A 1.36 kg two-wheel combat robot needs an inner chassis between its floor and lid, 26 mm apart, to hold drive motors, axle ends, battery, circuit board, two controllers, receiver and wiring. Measured back from the drum's axis and out from the centreline: side frames bear on it at ±60 mm; wheel axles lie 58 mm back, enter with M4 threads and each load it with 250 N in a landing; gear motors lie 82 mm back, with 20 mm bodies, 12 mm pilots and M2 screws 8 mm above and below centre. A 76 x 20.5 x 24 mm battery lies across the tail, ahead of a wall 120 mm back. A 27.5 mm motor bell spins 54.7 mm back, 2 mm below mid-height, and leads must cross behind it without touching. Its pulley, 12 mm right of the centreline (x = -12), drives the drum by a 6 mm wide belt, which must be kept off the circuit board beside it. Two front guards need backing at their outer ends, near the wheels. M3 screws enter from the floor at (±45, 113) and (±52, 63). Two are needed a year.

One piece has to place many parts in a tight body, and two a year pay for no mould, so I print it in PA12 powder. That also allows rings, bosses and a trough in one piece. The wheel walls are 4 mm thick and the full 26 mm high, so they take the frames' push and prop the lid. An axle's 250 N on a 5 x 4 mm insert is 12.5 MPa, which the nylon carries. Two M2 screws alone would let a gear motor's tail swing, so a 2.5 mm wide ring, bored 20.3 mm, ties each one to the 3 mm battery divider. Leads cross in a trough with 0.9 mm walls, set above the bell's rear edge. The battery's end stops are only 12 mm high, so two fingers can grip the pack by its ends. Shelves and tray are 1.2 mm, to save mass.

CAD program (FreeCAD, mm):

```python
"""Carrier."""

import math
import FreeCAD as App
import Part
from FreeCAD import Vector

THREAD = {2: (0.4, 2.4), 3: (0.5, 3.4), 4: (0.7, 4.5), 6: (1, 6.6)}
END_PLAY = 0.3  # at each end of the drum and of each wheel
FRAME_T = 26
HALF_T = FRAME_T / 2
INNER_X = 60  # where the carrier bears
WHEEL_Y = 58
MODULE = 0.8
GEAR_TEETH = 48
PINION_TEETH = 12
GEAR_X = 63
AXLE_D = 5  # the axle's smooth part, which stands in the carrier's boss
BUSH_FLANGE_D = 10
PINION_Y = WHEEL_Y + MODULE * (GEAR_TEETH + PINION_TEETH) / 2
REDUCER_D = 20
REDUCER_PILOT = 12
REDUCER_SCREW_R = 8
REAR_Y = 120
WALL_T, WALL_FRONT_Y, SHELF_T = 4, 24.5, 1.2
WALL_X = INNER_X - WALL_T
DIVIDER_Y, DIVIDER_T = 95.5, 3
SADDLE_X, SADDLE_T, SADDLE_WALL, SADDLE_PLAY = 41.2, 2.5, 2, 0.3  # a ring round each reducer's tail ties it to the divider
STOP_T, STOP_H = 2.4, 12  # so low that two fingers take the pack by its ends
CARRIER_FEET = [(45, 113), (-45, 113), (52, 63), (-52, 63)]
INSERTS, INSERT_BOSS_D, INSERT_BOSS_H = {3: (4, 5), 4: (5, 4)}, 7.6, 7.5  # thread: outside, length
TROUGH_X, TROUGH_Y, TROUGH_Z, TROUGH_WALL = (-18.2, 36.4), (65.6, 73), 8.8, 0.9
FENCE_T, FENCE_X, FENCE_Y = 1.2, -19.4, (48.5, 63.6)  # the belt slips on edge between fence and pulley
PROP_Y = (38, 68)  # a wall beside the weapon motor's bell, which props the lid and the trough
BATTERY = (76, 20.5, 24)
BOARD_T, BOARD_TOP = 1.6, 5
BOARD_SCREWS = [CARRIER_FEET[3], (-31, 39.6)]
BOARD_RESTS = [(-30, 63.3), (-53.8, 43)]


def prism(points, z, height):
    """An upright prism on a closed outline."""
    corners = [Vector(x, y, z) for x, y in points]
    return Part.Face(Part.makePolygon(corners + corners[:1])).extrude(Vector(0, 0, height))


bay_y, stop_x, tray_l = DIVIDER_Y + DIVIDER_T, BATTERY[0] / 2 + 0.5, REAR_Y - 0.3 - DIVIDER_Y
prop_x, saddle_r = TROUGH_X[1] - FENCE_T, REDUCER_D / 2 + SADDLE_WALL
solids, cuts = [], []

# wheel walls and the battery's divider
solids.append(prism([(WALL_X, WALL_FRONT_Y), (INNER_X, WALL_FRONT_Y), (INNER_X, bay_y), (-INNER_X, bay_y),
                     (-INNER_X, WALL_FRONT_Y), (-WALL_X, WALL_FRONT_Y), (-WALL_X, DIVIDER_Y), (WALL_X, DIVIDER_Y)],
                    -HALF_T, FRAME_T))

# shelves for the drive controllers, and the tray that braces the divider
solids.append(prism([(prop_x, 33.6), (WALL_X, 33.6), (WALL_X, PROP_Y[1]), (prop_x, PROP_Y[1])], -HALF_T, SHELF_T))
solids.append(prism([(-WALL_X, 33.6), (-35, 33.6), (-27.8, 36.5), (-27.8, FENCE_Y[0]), (FENCE_X + FENCE_T, FENCE_Y[0]),
                     (FENCE_X + FENCE_T, 66), (-WALL_X, 66)], -HALF_T, SHELF_T))
solids.append(Part.makeBox(2 * (stop_x + STOP_T), tray_l, SHELF_T, Vector(-stop_x - STOP_T, DIVIDER_Y, -HALF_T)))

# fence beside the belt, prop beside the bell
solids.append(Part.makeBox(FENCE_T, FENCE_Y[1] - FENCE_Y[0], FRAME_T, Vector(FENCE_X, FENCE_Y[0], -HALF_T)))
solids.append(Part.makeBox(FENCE_T, PROP_Y[1] - PROP_Y[0], FRAME_T, Vector(prop_x, PROP_Y[0], -HALF_T)))

for x in (stop_x, -stop_x - STOP_T):  # the battery's end stops
    solids.append(Part.makeBox(STOP_T, tray_l, STOP_H, Vector(x, DIVIDER_Y, -HALF_T)))

for x in (SADDLE_X, -SADDLE_X - SADDLE_T):
    top, bottom = Vector(x, PINION_Y, saddle_r), Vector(x, PINION_Y, -saddle_r)
    arc = Part.Arc(top, Vector(x, PINION_Y - saddle_r, 0), bottom)
    sides = Part.makePolygon([bottom, Vector(x, bay_y, -saddle_r), Vector(x, bay_y, saddle_r), top])
    saddle = Part.Face(Part.Wire([arc.toShape()] + sides.Edges)).extrude(Vector(SADDLE_T, 0, 0))
    solids.append(saddle.cut(Part.makeCylinder((REDUCER_D + SADDLE_PLAY) / 2, SADDLE_T + 2,
                                               Vector(x - 1, PINION_Y, 0), Vector(1, 0, 0))))

# bridge from the fence to the trough
solids.append(Part.makeBox(2 * FENCE_T, TROUGH_Y[0] - FENCE_Y[1] + 2.5, HALF_T - TROUGH_Z,
                           Vector(FENCE_X, FENCE_Y[1] - 2, TROUGH_Z)))

# lugs that back the front guards
lug = prism([(50.3, 27.6), (52.9, 26.6), (WALL_X, 26.6), (WALL_X, 31), (50.3, 31)], HALF_T - 7, 7)
solids += [lug, lug.mirror(Vector(0, 0, 0), Vector(1, 0, 0))]

# cable trough, which keeps the leads off the motors' bells
solids.append(Part.makeBox(TROUGH_X[1] - TROUGH_X[0], TROUGH_Y[1] - TROUGH_Y[0], HALF_T - TROUGH_Z,
                           Vector(TROUGH_X[0], TROUGH_Y[0], TROUGH_Z)))
cuts.append(Part.makeBox(TROUGH_X[1] - TROUGH_X[0], TROUGH_Y[1] - TROUGH_Y[0] - 2 * TROUGH_WALL, HALF_T,
                         Vector(TROUGH_X[0], TROUGH_Y[0] + TROUGH_WALL, TROUGH_Z + TROUGH_WALL)))
# outlet to the weapon controller
cuts.append(Part.makeBox(10, 3, HALF_T, Vector(11 - 10 / 2, TROUGH_Y[1] - 3 / 2, TROUGH_Z + TROUGH_WALL)))
# notch for the battery's leads
cuts.append(Part.makeBox(WALL_X - SADDLE_X - SADDLE_T, DIVIDER_T, HALF_T, Vector(-WALL_X, DIVIDER_Y, 7)))

for x, y in CARRIER_FEET:
    solids.append(Part.makeCylinder(INSERT_BOSS_D / 2 + 0.6, INSERT_BOSS_H, Vector(x, y, -HALF_T)))
for x, y in CARRIER_FEET[:2]:  # webs from the rear feet to the end stops
    solids.append(Part.makeBox(4, 6, INSERT_BOSS_H, Vector(x - math.copysign(3, x) - 4 / 2, y - 6 / 2, -HALF_T)))
for x, y in BOARD_SCREWS + BOARD_RESTS:
    solids.append(Part.makeCylinder(2.6, HALF_T + BOARD_TOP - BOARD_T, Vector(x, y, -HALF_T)))
for x, y in CARRIER_FEET:
    cuts.append(Part.makeCylinder(4 / 2, INSERT_BOSS_H, Vector(x, y, -HALF_T)))
for x, y in BOARD_SCREWS:
    cuts.append(Part.makeCylinder(1.7 / 2, 7, Vector(x, y, BOARD_TOP - BOARD_T - 7)))

for side in (1, -1):
    outward = Vector(side, 0, 0)
    # the axle's boss
    foot = Vector(side * INNER_X, WHEEL_Y, 0)
    solids.append(Part.makeCone(6.5, BUSH_FLANGE_D / 2, GEAR_X - END_PLAY - INNER_X, foot, outward))
    cuts.append(Part.makeCylinder((AXLE_D + 0.1) / 2, GEAR_X - INNER_X, foot, outward))
    for d, y, z in [(REDUCER_PILOT + 0.1, PINION_Y, 0), (INSERTS[4][0], WHEEL_Y, 0),
                    *[(THREAD[2][1], PINION_Y, z) for z in (REDUCER_SCREW_R, -REDUCER_SCREW_R)]]:
        cuts.append(Part.makeCylinder(d / 2, WALL_T, Vector(side * WALL_X, y, z), outward))

carrier = solids[0].multiFuse(solids[1:]).removeSplitter()
for tool in cuts:
    carrier = carrier.cut(tool)

result = carrier.removeSplitter()
Part.show(result)
```
